Design the body of a robot wrist drive: it holds motor and reducer, and joins the drive to the next arm section. Heights run along the drive axis from the output face; angles start at the side port.

- Reducer and main bearing, 58 mm across: seat at 21 mm, six M3 screws on a 52 mm circle, their tips at 27 mm.
- Behind them: a 24 x 5 mm ball bearing with a 1 mm spring, and a 21 x 3 mm shaft seal.
- Stator, 38 mm across: core from 30.5 to 42.5 mm, windings 2.5 mm beyond; its five leads come out side by side at -22°, above the core.
- Bearing carrier: rests at 48 mm; three M3 posts 25 mm out, at 180° and ±52°.
- Brake pin, 5 mm: 23 mm out at 240°, in a hole 23 mm deep.
- Port: axis at 43.7 mm, end 41.65 mm out; takes a 54 mm spigot, 7 mm long, with six radial M3 screws.
- Seams: a flat rubber ring covers each, on a seat 60.6 mm across. The seat is 7 mm long on the port, and reaches up to 1.5 mm at the output end, where the body stays 0.3 mm off the turning output face.

A 63 mm lid closes the far end. Torque peaks at 11 Nm, or 20 Nm in a hard stop. Yearly need: 6,000.

A barrel, a side port and many seats on one axis, 6,000 times a year, call for a die casting in A380 with machined seats. The rooms under the lid and in the port are straight cores with 1° of draft. The wall is 2.2 mm at the top of the rim and thickens inward.

A 6 mm bulkhead between 21 and 27 mm does most of the work. It gives the reducer's M3 screws two diameters of thread, and its hub holds seal and bearing. A 2.5 mm barrel wall surrounds the stator, and four bosses beside it carry the posts and the brake pin.

The lid's rim slopes by 14°. It stands at 81 mm over the port, whose top is at 75 mm, and drops to 66 mm opposite, which opens that side for assembly.

The drive's torque bends the port's joint: 20 Nm puts up to 2 × 20,000 / 27 / 6 = 247 N on a radial screw. Their heads are countersunk into 3.3 mm of metal.

CAD program (build123d, mm):

```python
"""Size 0 housing."""

from dataclasses import dataclass
from functools import cache
from math import cos, radians, sin, tan
from build123d import *

WRIST_LENGTH = 85.35
BAND, NOSE, SEAM_GAP = 1.2, 1.5, 0.3  # under the flat ring
LEAD = 0.5
CLEAR = {2: 2.4, 3: 3.4, 4: 4.5, 5: 5.5, 6: 6.6}
SUNK_HEAD, SUNK = {3: 5.6, 4: 7.5}, 0.15  # DIN 965 heads, and how far they lie below the face
MARK_D, MARK_DEPTH, MARK_Z = 1.5, 0.3, 2.5  # the dots by which spigot and collar are lined up
BLEND_R = 5
PORT_STEP = 0.3
DRAFT, CAST_R, BULKHEAD, BARREL_WALL, BOSS_W, BRAKE_BOSS_W = 1, 1, 6, 2.5, 6.5, 8
BEARING_OD = 24
BEARING_W = 5
FRONT_SEAT = BEARING_OD + 0.01
SEAL_OD = 21
SEAL_LIP_D = 18
HUB_D = 25
HUB_H = 3.5
TUBE_HUB_H = 2
SPLINE_Z = 1
CARRIER_T = 3
CARRIER_SPIGOT = 2
PRELOAD_T = 1
STAR_Z = 2.5
STAR_T = 1.5
WASHER_T = 0.8
PIN_D = 5
PIN_BORE = 23
CODE_RING_Z = 7.7
BOARD_POST = 12
PLATE_POST = 10
BOARD_T = 1.6
PLATE_T = 1.5
LEAD_SLOT = 9
LEAD_ANGLE = -22
DISC_Z = STAR_Z + STAR_T + WASHER_T


def slope(angle):
    return tan(radians(angle))


def polar(r, angle):
    return r * cos(radians(angle)), r * sin(radians(angle))


def circle_of(r, count, start=0):
    return [polar(r, start + k * 360 / count) for k in range(count)]


@dataclass(frozen=True)
class Size:
    """One joint size. z runs from the output seam toward the lid, and the side port points along +x."""
    name: str
    r: float
    wall: float
    port_z: float
    port: float
    collar: float
    spigot_r: float
    screw: int
    screws: int
    mouth_z: float
    mouth_angle: float
    lid_z: float
    lid_angle: float
    lid_edge: float
    bead_h: float
    post_r: float
    post_angle: float
    lid_post: float
    gear: int
    gear_r: float
    pitch_r: float
    spline_r: float
    spline_t: float
    brim_t: float
    seat_z: float
    gear_screw: int
    stator_r: float
    rotor_r: float
    stack: float
    winding: float
    motor_amps: float
    motor_ohms: float
    brake_angle: float
    disc_t: float
    disc_free: float
    disc_h: float
    lid_ribs: tuple = ()

    band_r = property(lambda s: s.r - BAND)
    room_r = property(lambda s: s.spigot_r + 2)
    screw_z = property(lambda s: s.collar / 2 - 0.1)
    screw_l = property(lambda s: 2 * s.screw + 2)
    screw_angles = property(lambda s: [(k + 0.5) * 360 / s.screws for k in range(s.screws)])
    thread_l = property(lambda s: s.screw_l - (s.band_r - s.spigot_r) + 1)
    gear_holes = property(lambda s: [polar(s.gear_r - 3, a) for a in s.screw_angles])
    spline_holes = property(lambda s: circle_of(s.spline_r - 3, s.screws))
    spline_top = property(lambda s: SPLINE_Z + s.spline_t)
    centring_r = property(lambda s: s.pitch_r + 2)
    tube_z = property(lambda s: -s.collar - TUBE_HUB_H)
    brim_z = property(lambda s: s.seat_z - s.brim_t)
    floor_z = property(lambda s: s.seat_z + BULKHEAD)
    seal_z = property(lambda s: s.seat_z - HUB_H + 1)
    front_z = property(lambda s: s.floor_z + PRELOAD_T)
    stack_z = property(lambda s: s.floor_z + 1 + s.winding)
    deck_z = property(lambda s: s.stack_z + s.stack + s.winding + 1 + CARRIER_SPIGOT)
    lead_z = property(lambda s: s.stack_z + s.stack + s.winding / 2)
    carrier_top = property(lambda s: s.deck_z + CARRIER_T)
    nut_z = property(lambda s: s.carrier_top + DISC_Z + s.disc_h)
    magnet_z = property(lambda s: s.carrier_top + CODE_RING_Z)
    board_z = property(lambda s: s.carrier_top + BOARD_POST)
    board_top = property(lambda s: s.board_z + BOARD_T)
    plate_z = property(lambda s: s.board_top + PLATE_POST)
    plate_top = property(lambda s: s.plate_z + PLATE_T)
    boss_z = property(lambda s: s.plate_top + s.lid_post)
    top_z = property(lambda s: s.mouth_z + s.r * slope(s.mouth_angle))
    deck_r = property(lambda s: s.post_r + 3.2)
    plate_r = property(lambda s: s.post_r - 9)
    board_flat = property(lambda s: s.post_r - 2)
    carrier_flat = property(lambda s: s.board_flat + 0.5)
    guard_r = property(lambda s: s.carrier_flat - 0.1)
    post_angles = property(lambda s: [s.post_angle, 180, -s.post_angle])
    posts = property(lambda s: [polar(s.post_r, a) for a in s.post_angles])
    brake_r = property(lambda s: s.stator_r + 4)
    brake_at = property(lambda s: polar(s.brake_r, s.brake_angle))
    brake_place = property(lambda s: Rot(0, 0, s.brake_angle) * Pos(s.brake_r, 0, 0))
    tie_r = property(lambda s: s.post_r - 6.5)
    socket_r = property(lambda s: s.post_r - 2.5)
    socket_angles = property(lambda s: {"port": s.post_angle + 35, "tube": 140, "brake": 87 + s.brake_angle / 2, "motor": 276})
    encoder_socket = property(lambda s: (s.board_flat - 3.5, 0))
    mouth = property(lambda s: Plane(Pos(0, 0, s.mouth_z) * Rot(0, -s.mouth_angle, 0)))
    lid_top = property(lambda s: Plane(Pos(0, 0, s.lid_z) * Rot(0, -s.lid_angle, 0)))

    def inner_r(self, z):
        return self.r - self.wall - (self.top_z - z) * slope(DRAFT)


SIZE0 = Size("Size 0", r=31.5, wall=2.2, port_z=43.7, port=WRIST_LENGTH - 43.7, collar=7, spigot_r=27, screw=3, screws=6,
             mouth_z=73.5, mouth_angle=14, lid_z=88.5, lid_angle=4, lid_edge=5, bead_h=3.5, post_r=25, post_angle=52, lid_post=6,
             gear=11, gear_r=29, pitch_r=14, spline_r=21, spline_t=5, brim_t=2.5, seat_z=21, gear_screw=20,
             stator_r=19, rotor_r=12, stack=12, winding=2.5, motor_amps=2.3, motor_ohms=1.5,
             brake_angle=240, disc_t=0.35, disc_free=0.85, disc_h=0.6)


def half_section(points, plane=Plane.XZ):
    """A sketch through (r, z) corners; a third number rounds that corner."""
    corners = [p for k, p in enumerate(points) if p[:2] != points[k - 1][:2]]
    with BuildSketch(plane) as sketch:
        with BuildLine():
            Polyline([p[:2] for p in corners], close=True)
        make_face()
        for r, z, radius in (p for p in corners if len(p) == 3):
            fillet(sketch.vertices().sort_by_distance((r, z, 0))[0], radius)
    return sketch.sketch


def ring_section(inner_r, outer_r, z0, z1):
    return half_section([(inner_r, z0), (outer_r, z0), (outer_r, z1), (inner_r, z1)])


def circles(places, d, z):
    with BuildSketch(Plane.XY.offset(z)) as sketch:
        with Locations(*places):
            Circle(d / 2)
    return sketch.sketch


def drill(places, d, z, depth):
    """Holes from the height z, upward if the depth is positive."""
    extrude(circles(places, d, z), depth, mode=Mode.SUBTRACT)


def screw_places(s, r):
    """The radial screws of a connection, at radius r, each with its z pointing outward."""
    return [Rot(0, 0, a) * Pos(r, 0, -s.screw_z) * Rot(0, 90, 0) for a in s.screw_angles]


def mark_place(r):
    return Pos(r, 0, -MARK_Z) * Rot(0, 90, 0)


def axis_of(place):
    return Axis(place.position, Plane(place).z_dir)


def port_place(x, z):
    return Plane(origin=(x, 0, z), x_dir=(0, 0, 1), z_dir=(1, 0, 0)).location


def cut_collar(s, seam):
    """Machines a collar that ends at the seam: seat of the flat ring, bore and countersunk holes."""
    axis, deep = axis_of(seam), -s.collar - 1
    revolve(seam * ring_section(s.band_r, s.r + 1, -s.collar, 0), axis, mode=Mode.SUBTRACT)
    bore = [(0, deep), (s.spigot_r, deep), (s.spigot_r, -LEAD), (s.spigot_r + LEAD, 0), (0, 0)]
    revolve(seam * half_section(bore), axis, mode=Mode.SUBTRACT)
    sink_collar(s, seam)


def sink_collar(s, seam):
    with Locations([seam * place for place in screw_places(s, s.band_r + SUNK)]):
        CounterSinkHole(CLEAR[s.screw] / 2, SUNK_HEAD[s.screw] / 2 + 2 * SUNK, 5, 90)
    with Locations(seam * mark_place(s.band_r)):
        Hole(MARK_D / 2, MARK_DEPTH)


def port_core(s, seam, length, stock=0.4):
    """The cored room behind a collar, which narrows inward."""
    r = s.spigot_r - stock
    with BuildPart() as core:
        revolve(seam * half_section([(0, 2), (r, 2), (r - (length + 2) * slope(DRAFT), -length), (0, -length)]), axis_of(seam))
    return core.part


@cache
def housing_skin(s, stock=0):
    """Barrel and side port with their blend, cut on the slant for the lid."""
    with BuildPart() as skin:
        extrude(Rot(0, 0, 180) * circles([(0, 0)], 2 * s.r, SEAM_GAP - stock), s.top_z + 3 * BLEND_R)
        with BuildSketch(Plane(port_place(0, s.port_z))):
            Circle(s.r - PORT_STEP)
        extrude(amount=s.port + stock)
        fillet(skin.edges().filter_by(GeomType.BSPLINE), min(BLEND_R, s.port - s.collar - s.r - 0.15))
        split(bisect_by=s.mouth, keep=Keep.BOTTOM)
    return skin.part


@cache
def motor_room(s, stock=0):
    """The cored room under the lid: it reaches down round the motor barrel, between four bosses."""
    barrel_r, deck, top = s.stator_r + BARREL_WALL, s.deck_z + stock, s.top_z + 2
    depth = deck - s.floor_z
    with BuildPart() as room:
        revolve(half_section([(0, deck), (barrel_r, deck), (barrel_r + depth * slope(DRAFT), s.floor_z, CAST_R),
                              (s.inner_r(s.floor_z), s.floor_z, CAST_R), (s.inner_r(top), top), (0, top)]), Axis.Z)
        with BuildSketch(Plane.XY.offset(deck)):
            for angle in (*s.post_angles, s.brake_angle):
                with Locations(Rot(0, 0, angle) * Pos((s.stator_r + s.r) / 2, 0)):
                    Rectangle(s.r - s.stator_r, BRAKE_BOSS_W if angle == s.brake_angle else BOSS_W)
        extrude(amount=-depth - 1, taper=-DRAFT, mode=Mode.SUBTRACT)
        with BuildSketch(Plane.XY.offset(s.deck_z + 1)):
            with Locations(Rot(0, 0, LEAD_ANGLE) * Pos(s.stator_r + 1, 0)):
                Rectangle(7, LEAD_SLOT)
        extrude(amount=s.stack_z + s.stack - s.deck_z - 1, taper=2 * DRAFT)
    return room.part


@cache
def port_room(s):
    """The cored room in the side port, which opens into the motor room above the gear."""
    low, top = s.floor_z + 1.5, s.top_z + 10
    with BuildPart() as room:
        add(port_core(s, port_place(s.port, s.port_z), s.port - 2))
        barrel = [(0, 0), (s.r - 0.2, 0), (s.r - 0.2, s.seat_z + 2), (s.inner_r(low) - 0.3, low), (s.inner_r(top) - 0.3, top), (0, top)]
        revolve(Rot(0, 0, 180) * half_section(barrel), Axis.Z, mode=Mode.SUBTRACT)
    return room.part


def make_housing(s):
    hub_z, bearing_z = s.seat_z - HUB_H, s.floor_z - BEARING_W
    with BuildPart() as housing:
        add(housing_skin(s))
        add(motor_room(s), mode=Mode.SUBTRACT)
        add(port_room(s), mode=Mode.SUBTRACT)
        bores = [(0, 0), (s.room_r, 0), (s.room_r, s.brim_z - 1), (s.gear_r, s.brim_z - 1), (s.gear_r, s.seat_z),
                 (HUB_D / 2, s.seat_z), (HUB_D / 2, hub_z), (SEAL_LIP_D / 2, hub_z), (SEAL_LIP_D / 2, s.seal_z),
                 (SEAL_OD / 2, s.seal_z), (SEAL_OD / 2, bearing_z), (FRONT_SEAT / 2, bearing_z),
                 (FRONT_SEAT / 2, s.floor_z - LEAD), (BEARING_OD / 2 + LEAD, s.floor_z),
                 (s.stator_r - 1, s.floor_z), (s.stator_r - 1, s.stack_z), (s.stator_r, s.stack_z),
                 (s.stator_r, s.deck_z - LEAD), (s.stator_r + LEAD, s.deck_z), (0, s.deck_z)]
        revolve(half_section(bores), Axis.Z, mode=Mode.SUBTRACT)
        revolve(ring_section(s.band_r, s.r + 1, 0, NOSE), Axis.Z, mode=Mode.SUBTRACT)
        cut_collar(s, port_place(s.port, s.port_z))
        drill(s.gear_holes, 3, s.seat_z, BULKHEAD + 1)
        drill(s.posts, 3, s.deck_z, -6)
        drill(s.posts, 2.5, s.deck_z, -8)
        drill([s.brake_at], PIN_D, s.deck_z, -PIN_BORE)
    return housing.part


@cache
def piece(make, *sizes):
    return make(*sizes)


result = piece(make_housing, SIZE0)
```
